Design the base of a 3.5 kg round robot vacuum cleaner, 50,000 a year. Sizes are in mm from the floor under the body's centre, x right, y forward, z up.

The upper shell meets it at z = 60, radius 163.6. Wheels of 66 diameter turn at (±108, -5, 33) on arms pivoted at y = 50, z = 33; each wheel carries 14 N and each pivot also takes a 20 N spring. Side-brush motors sit at (±104, 90, 27). A caster swivels at (0, 118) and sweeps a 22.8 radius. A battery of 147 x 70 x 18.4 loads from below, centred near y = 53, under a circuit board at z = 41.5. The roller's tunnel is 164 x 42, centred at (-2.4, -37). A bin 197 wide slides in from the rear to y = -70 and must reach the floor side. The front bumper moves back 3.5. The robot crosses 18 mm sills.

A hood over each wheel module screws down at z = 33 and keeps the arm's pivots from lifting. The roller's housing stands on three feet at z = 20, a blower centred at (-47, -2) on posts up to z = 40, and an air pump at (8, 1) on posts up to z = 43. The floor also takes lamps at (±43, 2), charging pads at (±39, 120), a speaker at (-123.5, -57.5) and cliff sensors at the nose and both flanks. A switch panel and an exhaust grille, each 44 wide, fill notches in the side wall at -21° and 206° from x.

Everything hangs on this piece, so one moulding sets these positions and no frame has to be bolted together. PC-ABS is tough enough for knocks, and at 50,000 a year an injection mould pays.

The skin is 3 mm thick and 2.5 mm round the bin bay, with 0.6° of draft. The battery bay, caster well and bin bay are folds of that skin, so they stiffen the floor as well as holding their parts. Ribs 1.7 mm thick at the tip tie them to the side wall.

The underside is flat at z = 10 out to radius 137 and rises to 22 at the rim. At the nose a 40° ramp meets an 18 mm sill and lifts the front. The bin bay is open to the rear and below.

Each arm pivot lies in two half-round saddles open at z = 33, so a finished wheel module drops in from above. Posts with cored pilot holes take thread-forming screws, mostly driven from above.

The model, in build123d:

```python
"""Chassis."""

import math
from functools import cache
from build123d import *

DRAFT = 0.6  # degrees, on moulded walls
LEAN = math.tan(math.radians(DRAFT))
wall, slim, thin = 3, 2.5, 1.8  # skin; bin bay and sensor pockets; walls round the wheels
pilot, clear = 2.3, 3.2  # holes for 2.9 thread-forming screws
small_pilot = 1.75
switch_pilot = 1.6  # for 2
SIDES = (1, -1)  # right, left
body_r, flat_r, nose_r = 163.6, 137, 154.3
belly_z, rim_z, ledge_z, seam_z = 10, 22, 24.4, 60  # heights
floor_z = belly_z + wall
nose_ramp_at, nose_ramp_angle = (141, 12), 40  # y, z: it lifts the nose over an 18 mm sill
shell_screws = [(s * x, y) for x, y in ((60, 112.5), (147, -21), (120, -78)) for s in SIDES]
port_angles, side_port_w, side_port_z = (-21, 206), 44, 34  # switch panel and exhaust grille
speaker_at, speaker_z = (-123.5, -57.5), 19.5
bumper_z = 20.5
bumper_travel = 3.5
fin_x, striker_y, striker_z = 40, 140, 29  # guide fins and their cross plates
bumper_spring_x, bumper_spring_z, bumper_spring_d, bumper_spring_l = 36, 33.5, 6, 16
bumper_switch_at = (49.5, 130.9, 30.5)
switch_hole_x = 3.25
turret_switch_at = (49.5, 43.9, 67.2)
cover_w, cover_h, cover_y, cover_t = 160, 91, 59.3, 2
cover_screws, cover_tab_x = [(30, 97), (-30, 97)], 46
bay_w, bay_h, bay_y, bay_z = 148.4, 71.2, 52.8, 34  # battery bay
battery_contacts_at = (38, 21.3)
pad_x, pad_y, pad_w, pad_h, pad_t, plinth_z = 39, 120, 21, 17, 0.5, 9
pad_tab_w = 6
pad_bend_r = 0.5
pad_z = plinth_z - pad_t - pad_bend_r
lamp_x, lamp_y, lamp_w, lamp_h, lamp_screw_x, lamp_z = 43, 2, 43, 10, 27, 17
cliffs = [(90, 149.5, bumper_z), (13, 151.3, 13.5), (167, 151.3, 13.5)]  # angle, radius, height
cliff_w, cliff_h, cliff_bar = 26.4, 8, 1.4  # the bar parts the emitter's window from the receiver's
lens_w, lens_x = (cliff_w - cliff_bar) / 2, (cliff_w + cliff_bar) / 4
cliff_ear, cliff_ear_z, cliff_hands = (18.5, -5), 14, (1, 1, -1)
caster_y, caster_well_r, caster_well_z, caster_boss_z = 118, 24, 33, 41
stem_d = 4
wheel_r = 33
arm_x, pivot_y, arm_l, arm_drop = 119.8, 50, 55, 28
arm_nose_r = 14
arm_end_r = 18.6
arm_taper = math.degrees(math.asin((arm_end_r - arm_nose_r) / arm_l))
saddle_x, outer_saddle_x, stub_d = 110.5, 136.6, 8
hood_screws = [(126.5, -33), (104, 69.5), (89, 22)]
drop_switch_at = (121, 38.8, 56)
brush_x = 104
brush_y = 90
brush_hub_r = 11.5
brush_seat_z = 27
brush_ears = [(-33, 19), (-17, -5), (14, -12)]
mound_z = 8.2
roller_y = -37
tunnel_r = 20.8
tunnel_ends = (-84.3, 79.5)
housing_screws, housing_foot_z = [(25, -10), (-76, -10), (-89.8, -52)], 20
guard_front = -11.7
mouth_x = 2.5
catch_x, guard_hook_x, sill_z = [mouth_x + s * 41.5 for s in SIDES], 55, 20
scraper_bar_l = 134
fan_z = 42
fan_posts = [(-37, 35.5), (-84, 11), (-8, -5.5)]
pump_ear_z = 43
pump_screws = [(8, 19.5), (-8, 9)]
contacts_w = 12
contacts_h = 5
bin_half = 97.9
bin_front = -70.6
hinge_x = 80
knuckle_w = 6
board_z = 41.5
board_screws = [(s * 55, y) for y in (57, 85) for s in SIDES]
board_rests = [(25, 52), (25, 88)]


def polar(r, angle, about=(0, 0)):
    return about[0] + r * math.cos(math.radians(angle)), about[1] + r * math.sin(math.radians(angle))


def outline(points, r=0):
    """A polygon in the XY plane; a third number, or r, rounds a corner."""
    if sum(a[0] * b[1] - b[0] * a[1] for a, b in zip(points, [*points[1:], points[0]])) < 0:
        points = points[::-1]
    face = Face(Wire.make_polygon([p[:2] for p in points]))
    for p in points:
        if radius := p[2] if len(p) > 2 else r:
            face = face.fillet_2d(radius, [face.vertices().sort_by_distance((*p[:2], 0))[0]])
    return face


def grown(points, t):
    """An anticlockwise polygon moved out by t."""
    out = []
    for a, b, c in zip([points[-1], *points], points, [*points[1:], points[0]]):
        m, n = (Vector(q[1] - p[1], p[0] - q[0]).normalized() for p, q in ((a, b), (b, c)))
        out.append(tuple(Vector(b) + (m + n) * (t / (1 + m.dot(n))))[:2])
    return out


def oblong(w, h, x=0, y=0, r=0):
    return outline([(x - w / 2, y - h / 2), (x + w / 2, y - h / 2), (x + w / 2, y + h / 2), (x - w / 2, y + h / 2)], r)


def prism(face, z0, z1, draft=DRAFT):
    """The sketch at z0, extruded to z1; it narrows on the way by the draft."""
    solid = Solid.extrude(face.moved(Pos(0, 0, z0)), (0, 0, z1 - z0))
    walls = [f for f in solid.faces() if abs(f.normal_at().Z) < 0.01]
    return solid.draft(walls, Plane((0, 0, z0), z_dir=(0, 0, z1 - z0)), draft) if draft else solid


def block(x0, x1, y0, y1, z0, z1):
    return Solid.make_box(abs(x1 - x0), abs(y1 - y0), abs(z1 - z0), Plane((min(x0, x1), min(y0, y1), min(z0, z1))))


def rod(d, z0, z1, at=(0, 0)):
    return Solid.make_cylinder(d / 2, abs(z1 - z0), Plane((*at[:2], min(z0, z1))))


def boss(d, root, tip, at=(0, 0)):
    """A drafted round of diameter d at its tip: a boss, or the pin that cores a hole."""
    return Solid.make_cone(d / 2 + LEAN * abs(tip - root), d / 2, abs(tip - root), Plane((*at[:2], root), z_dir=(0, 0, tip - root)))


def pilot_hole(d, mouth, end, at=(0, 0), lean=LEAN):
    """A cored hole for a thread-forming screw or, without lean, for a pressed pin, with its lead-in."""
    way = math.copysign(1, end - mouth)
    return turned([(0, mouth), (d / 2 + 0.35, mouth), (d / 2, mouth + 0.35 * way), (d / 2 - lean * abs(end - mouth), end), (0, end)], at)


def rib(p, q, root, tip, t=1.4):
    """A drafted rib from p to q, t thick at its tip."""
    side = Vector(q[1] - p[1], p[0] - q[0]).normalized() * (t / 2)
    return prism(outline([tuple(Vector(e) + side * s)[:2] for e, s in ((p, 1), (q, 1), (q, -1), (p, -1))]), tip, root, -DRAFT)


def turned(profile, at=(0, 0)):
    """A profile of (r, z) revolved about an upright axis."""
    return Solid.revolve(Plane.XZ * outline(profile), 360, Axis.Z).moved(Pos(*at))


def pair(*shapes):
    """Features of the right side, and their mirror images."""
    return [copy for shape in shapes for copy in (shape, shape.mirror(Plane.YZ))]


def common(a, b):
    return Compound((a & b).solids())


def cut(*features):
    add(list(features), mode=Mode.SUBTRACT)


def rear_zone(t=0):
    """All that lies behind the bumper gaps, less t."""
    return prism(outline(grown([(-200, -200), (200, -200), (200, -23), (140, -5.4), (-140, -5.4), (-200, -23)], -t)), 0, 90, -3.5)


def bin_bay(t=0, top=seam_z + 5):
    half, front = bin_half + 1.4, bin_front + 2
    plan = [(half, front), (-half, front), (-half, -114), (-130, -144), (-130, -200), (130, -200), (130, -144), (half, -114)]
    return prism(outline(grown(plan, t)), 5, top)


def cliff_place(angle, r, z=0):
    return Pos(*polar(r, angle), z) * Rot(0, 0, angle - 90)


def brush_mound(t):
    """The kidney-shaped swelling behind a side brush, which keeps its bristles down; the hub's arms pass 1.2 under it."""
    ring, half, low, high, start, sweep = 15, 13, mound_z + t, 12.4 + t, 170, 120
    bend = (half**2 + (high - low) ** 2) / (2 * (high - low))
    mid = (half / 2, low + bend - math.sqrt(bend**2 - half**2 / 4))
    side = Face(Wire([Edge.make_three_point_arc((0, low), mid, (half, high)), *Wire.make_polygon([(half, high), (half - 0.4, high + 2), (0, high + 2), (0, low)], close=False).edges()]))
    whole = Face(Wire([Edge.make_three_point_arc((-half, high), (0, low), (half, high)), *Wire.make_polygon([(half, high), (half - 0.4, high + 2), (0.4 - half, high + 2), (-half, high)], close=False).edges()]))
    bow = Solid.revolve(Plane.XZ * whole.moved(Pos(ring, 0)), sweep, Axis.Z)
    end = Solid.revolve(Plane.XZ * side, 180, Axis.Z)
    mound = bow.fuse(end.moved(Pos(ring, 0) * Rot(0, 0, 180)), end.moved(Rot(0, 0, sweep) * Pos(ring, 0)))
    return mound.moved(Pos(brush_x + 1, brush_y - 3.5) * Rot(0, 0, start))


def dish(t, r=body_r, top=seam_z):
    """The revolved underside, t inside its skin: flat, then rising to the rim, with a steeper ramp at the nose."""
    rise = (rim_z - belly_z) / (body_r - 0.4 - flat_r)
    foot = r - LEAN * (seam_z - rim_z)
    ramp = block(-70, 70, -15, 25, -15, t).moved(Pos(0, *nose_ramp_at) * Rot(nose_ramp_angle, 0, 0))
    return turned([(0, belly_z + t), (flat_r - 0.22 * t, belly_z + t), (foot - t, belly_z + rise * (foot - flat_r) + 0.64 * t), (r - t + LEAN * (top - seam_z), top), (0, top)]) - ramp


@cache
def chassis_body(t):
    """The chassis as one solid, t inside its skin."""
    e = t * slim / wall
    with BuildPart() as body:
        add(dish(t, top=seam_z + t))
        cut(turned([(147.7 - e, 5), (151 - 0.83 * e, ledge_z + e), (nose_r - t, ledge_z + e), (nose_r + 0.45 - t, 65), (180, 65), (180, 5)]) - rear_zone(t))
        add([prism(oblong(cliff_w + 6.6 - 2 * e, cliff_h + 1.2 + 2 * w * (1 - t / wall), r=3.5 - e), e, seam_z + t - c[2], -DRAFT).moved(cliff_place(*c)) for c, w in zip(cliffs, (slim, thin, thin))])
        cut(prism(oblong(cliff_w + 0.2 + 1.6 * e, cliff_h + 0.2 + 1.6 * e, r=1.1 + 0.8 * e), e, -12, -DRAFT).moved(cliff_place(*cliffs[0])))
        add(pair(brush_mound(0.96 * t)))
        if not t:
            add(pair(boss(2 * brush_hub_r + 9, brush_seat_z, belly_z - 0.5, (brush_x, brush_y))))
        cut(bin_bay(e), prism(oblong(cover_w + 0.6 + 2 * t, cover_h + 0.6 + 2 * t, 0, cover_y, 5 + t), 5, belly_z + cover_t + t))
        cut(prism(oblong(bay_w + 2 * t, bay_h + 2 * t, 0, bay_y, 1 + t), 5, bay_z + t), boss(2 * (caster_well_r + t) - 0.5, 5, caster_well_z + t, (0, caster_y)))
        cut(*pair(boss(2 * brush_hub_r + 1.6 + 2.8 * t, 5, brush_seat_z - wall + t, (brush_x, brush_y))), *[boss(6.2 + 1.3 * e, 5, seam_z - wall + t, p) for p in shell_screws])
    return body.part


def side_port(t=0):
    """The notch in the side wall for the switch panel or the exhaust grille, about the x axis."""
    return prism(oblong(30, side_port_w - 2 * t, body_r, 0), side_port_z, seam_z + 1, -DRAFT)


def chassis_notches():
    """Cut down from the seam: side ports, bumper fin slots, the seat of the brush housing's back plate, and room for the guard's catches and the bin's hinges."""
    notch = lambda w, x, y, z: prism(oblong(w, 8, x, y), z, seam_z + 1, -DRAFT)
    fin_slot = prism(oblong(2.1, 14, fin_x, 150), striker_z - 0.1, seam_z + 1, -DRAFT)
    return [*[side_port().rotate(Axis.Z, a) for a in port_angles], *pair(fin_slot, notch(knuckle_w + 3, hinge_x + knuckle_w / 2, -68, seam_z - 3.5)), notch(116, mouth_x, -68, sill_z), *[notch(10, x, -68, floor_z) for x in catch_x]]


def cover_tab_slots():
    return pair(block(cover_tab_x - 6.5, cover_tab_x + 6.5, 9, 16, floor_z, 17), block(cover_tab_x - 6.5, cover_tab_x + 6.5, 13.6, 17.5, 11, 17))


def well_walls():
    """Round the right wheel, up to the pivot; the two saddles carry the arm."""
    lines = [((94.9, 31), (94.9, -41.3)), ((94.9, -40.4), (121.8, -40.4)), ((120.9, -40.4), (120.9, -25.5)), ((120.9, -26.4), (138.4, -26.4))]
    walls = [rib(p, q, 11.5, wheel_r, thin) for p, q in lines]
    walls += [rib((outer_saddle_x + 1.1, -26), (outer_saddle_x + 1.1, 58), 12.4, wheel_r, 2.2), rib((saddle_x + 1.25, 37.5), (saddle_x + 1.25, 68), 8, wheel_r, 2.5), rib((95, 37.4), (113, 37.4), 11.5, 20, thin)]
    pivot = Plane.YZ.location * Pos(pivot_y, wheel_r)
    return walls[0].fuse(*walls[1:]).cut(rod(2 * arm_nose_r - 0.1, 105, 116).moved(pivot), rod(stub_d + 0.3, 134, 140).moved(pivot))


bumper_switch_screws, drop_switch_screws, turret_switch_screws = ([(x + s * switch_hole_x, y) for s in SIDES] for x, y, _ in (bumper_switch_at, drop_switch_at, turret_switch_at))


def chassis_ribs():
    """Right side: they tie the wells, the bays and the side wall together."""
    lines = [((22, 105.5), (60.5, 105.5), 37), ((44, 90), (44, 105.5), 37), ((60, 90), (60, 108.5), 37), ((60, 116.5), (60, 141), 56), ((63, 115), (84, 128), 56), ((20, 133), (25, 151), 40),
             ((76, 70), (102, 70), 30), ((76, 22), (87, 22), 30), ((95, -41), (100.5, -67), 30), ((101, -74), (117, -76.5), 38), ((123, -80), (137, -86), 31), ((101, -92), (132, -92), 31),
             ((101, -104), (123, -104), 55), ((138, -21), (143, -21), 31), (polar(141, -14), polar(161.5, -14), 31), (polar(150, -21), polar(161.5, -21), 31)]
    return [rib(p, q, 8, top, 1.7) for p, q, top in lines]


def port_guides():
    """With the side wall they make a groove for each end of a port plate's flange."""
    lines = [((157.7, 8.2), (157.7, 10)), ((156.9, 10), (161.5, 10))]
    return [rib(*(polar(r, port + s * a) for r, a in line), 8, seam_z - 4, 1.6) for port in port_angles for s in SIDES for line in lines]


cliff_screws = [(cliff_place(*c) * Pos(hand * cliff_ear[0], cliff_ear[1], cliff_ear_z)).position for c, hand in zip(cliffs, cliff_hands)]


def bumper_seats():
    """Right side: the spring's trough, the ribs that guide and stop the fin, and the switch's posts."""
    x, back, stop = bumper_spring_x, striker_y - bumper_spring_l, striker_y - bumper_travel
    seats = [rib((x + s * 4.1, back - 1), (x + s * 4.1, stop - 0.1), 11.5, bumper_spring_z + 5) for s in SIDES]
    seats += [rib((x - 4.6, back - 0.9), (x + 4.6, back - 0.9), 11.5, bumper_spring_z + 5, thin), rib((x, back - 1), (x, stop - 1), 11.5, bumper_spring_z - bumper_spring_d / 2)]
    seats += [rib((fin_x + s * 3, striker_y + 1.75), (fin_x + s * 3, 148 - s * 0.8), 16, striker_z + 18) for s in SIDES]
    seats += [boss(4.6, 12, bumper_switch_at[2], p) for p in bumper_switch_screws]
    return seats


def grommet_guides():
    """Three fins on each of two posts centre the blower by its grommets until the screws are in."""
    seat_z, top = fan_z - 2, fan_z - 0.9
    seat = [(0, seat_z), (4.55, seat_z), (4.6, top - 0.5), (5.1, top), (0, top)]
    return [rib(polar(2.5, a, p), polar(6, a, p), root, top) - turned(seat, p) for p, root in zip(fan_posts, (bay_z + 1, 11.5)) for a in (30, 150, 270)]


@cache
def make_chassis():
    brush_screws = [(brush_x + x, brush_y + y) for x, y in brush_ears]
    lamp_screws = [(lamp_x + s * lamp_screw_x, lamp_y) for s in SIDES]
    both = lambda places: [(s * x, y) for x, y in places for s in SIDES]
    # place, top, bottom of the pilot hole
    posts = [(p, wheel_r, 15) for p in both(hood_screws)] + [(p, brush_seat_z, 17) for p in both(brush_screws)] + [(p, housing_foot_z, 12) for p in housing_screws]
    posts += [(p, fan_z - 2, 20) for p in fan_posts[1:]] + [(p, board_z, bay_z + 0.6) for p in board_screws]
    with BuildPart() as chassis:
        add(chassis_body(0))
        cut(chassis_body(wall))
        inside = [*pair(well_walls(), *bumper_seats(), *chassis_ribs()), *[boss(5.6, 8, top, p) for p, top, _ in posts], boss(5.6, bay_z + 1, fan_z - 2, fan_posts[0])]
        inside += [*[boss(4.6, 11.5, lamp_z, p) for p in both(lamp_screws)], *[boss(6, 13, 22.5, p) for p in cover_screws], boss(9, caster_well_z + 1, caster_boss_z, (0, caster_y))]
        inside += [boss(25, 11.5, speaker_z, speaker_at) - boss(21.6, speaker_z + 1, 11, speaker_at)]
        inside += [boss(5.6, root, pump_ear_z, p) for p, root in zip(pump_screws, (bay_z + 1, 11.5))] + [boss(2.6, bay_z + 1, board_z, p) for p in both(board_rests)] + [rib((-10, 91.3), (10, 91.3), 13, bay_z + 1.5, 2.4)]
        inside += [*port_guides(), *grommet_guides(), *[boss(4.6, 8, p.Z, (p.X, p.Y)) for p in cliff_screws]]
        add(common(inside[0].fuse(*inside[1:]), chassis_body(wall / 2)))
        # raised panel under the charging pads, with its two lead-in ramps
        plinth = [(54.5, 107.5, 2), (54.5, 133, 1), (52, 133), (54, 137), (21, 145.5), (25, 133), (20, 133), (20, 107.5)]
        add(pair(common(prism(outline(plinth), 5, 19, 0), dish(0).moved(Pos(0, 0, plinth_z - belly_z)) - dish(1)) - boss(2 * caster_well_r + 1, 5, 20, (0, caster_y))))
        add(pair(rib((brush_x - 1.5, brush_y + brush_hub_r + 2.5), (brush_x - 1.5, brush_y + brush_hub_r + 6), 17, belly_z + 0.5, 1.2)))  # ahead of each side brush's collar
        add([boss(9, caster_well_z + 1, caster_well_z - 0.4, (0, caster_y)), *pair(prism(oblong(pad_w - 2.4, pad_h - 0.6, pad_x, pad_y, 1), plinth_z + 1, pad_z + pad_t))])
        cut(*chassis_notches(), *cover_tab_slots())
        cut(prism(oblong(24, 4, 0, bay_y + bay_h / 2 - 0.8, 1), 5, bay_z))  # thins the wall between battery bay and caster well
        wheel_opening = [(96.2, -37, 1.5), (119.3, -37, 1.5), (119.3, -21.5), (136.3, -21.5, 2), (136.3, 45, 1.5), (115, 45, 1.5), (115, 36), (96.2, 36, 1.5)]
        front, rear, (bar_left, bar_right) = roller_y + tunnel_r, roller_y - tunnel_r, (mouth_x + s * (scraper_bar_l / 2 + 0.3) for s in (-1, 1))
        roller_opening = [(tunnel_ends[0], front), (tunnel_ends[0], rear), (bar_left, rear), (bar_left, -66), (bar_right, -66), (bar_right, rear), (80, rear), (80, -50.3), (93.7, -50.3), (93.7, -19.2), (80, -19.2), (80, front)]
        cut(*pair(prism(outline(wheel_opening), 5, 19, 0)), prism(outline(roller_opening), 9, floor_z + 0.3, 0))
        dropped = Plane.YZ.location * Pos(pivot_y, wheel_r, arm_x) * Rot(0, 0, arm_drop + arm_taper)
        cut(*pair(block(-20, -6, -arm_nose_r - 0.5, -8, -0.5, 16.5).moved(dropped)))  # clears the arm at its full drop
        cut(*[prism(oblong(lens_w, cliff_h, s * lens_x, 0, 1), -1, slim + 1, 0).moved(cliff_place(*c)) for c in cliffs for s in SIDES], *[pilot_hole(small_pilot, p.Z, p.Z - 6.5, (p.X, p.Y)) for p in cliff_screws])
        cut(*pair(prism(oblong(lamp_w, lamp_h, lamp_x, lamp_y, 0.5), 9, floor_z, 0), prism(oblong(3.6, 9, 103.8, -82, 1.2), 9, floor_z, 0), block(guard_hook_x - 6, guard_hook_x + 6, -14.6, guard_front + 0.05, 9, floor_z)))
        cut(*pair(*[prism(oblong(1.1, pad_tab_w + 0.3, pad_x + s * (pad_w / 2 - 0.45), pad_y), pad_z, floor_z + 0.5, 0) for s in SIDES], rod(9, 20, 30, (brush_x, brush_y))))
        cut(*[rod(2, 9, 18, p) for p in (speaker_at, *[polar(4.6, 18 + 72 * k, speaker_at) for k in range(5)])])
        cut(*[rod(clear, 55, 61, p) for p in shell_screws], rod(stem_d + 0.15, 30, 45, (0, caster_y)), prism(oblong(contacts_w + 4.2, contacts_h + 0.2, *battery_contacts_at), bay_z - 1, bay_z + wall, 0))
        cut(*[pilot_hole(pilot, top, end, p) for p, top, end in posts], pilot_hole(pilot, fan_z - 2, bay_z - 0.2, fan_posts[0]), *[pilot_hole(pilot, pump_ear_z, bay_z + 0.9, p) for p in pump_screws])
        cut(*[pilot_hole(small_pilot, lamp_z, 11.1, p) for p in both(lamp_screws)], *[pilot_hole(switch_pilot, bumper_switch_at[2], 24.5, p) for p in both(bumper_switch_screws)], *[pilot_hole(pilot, belly_z + cover_t, 21, p) for p in cover_screws])
    return chassis.part


result = make_chassis()
```
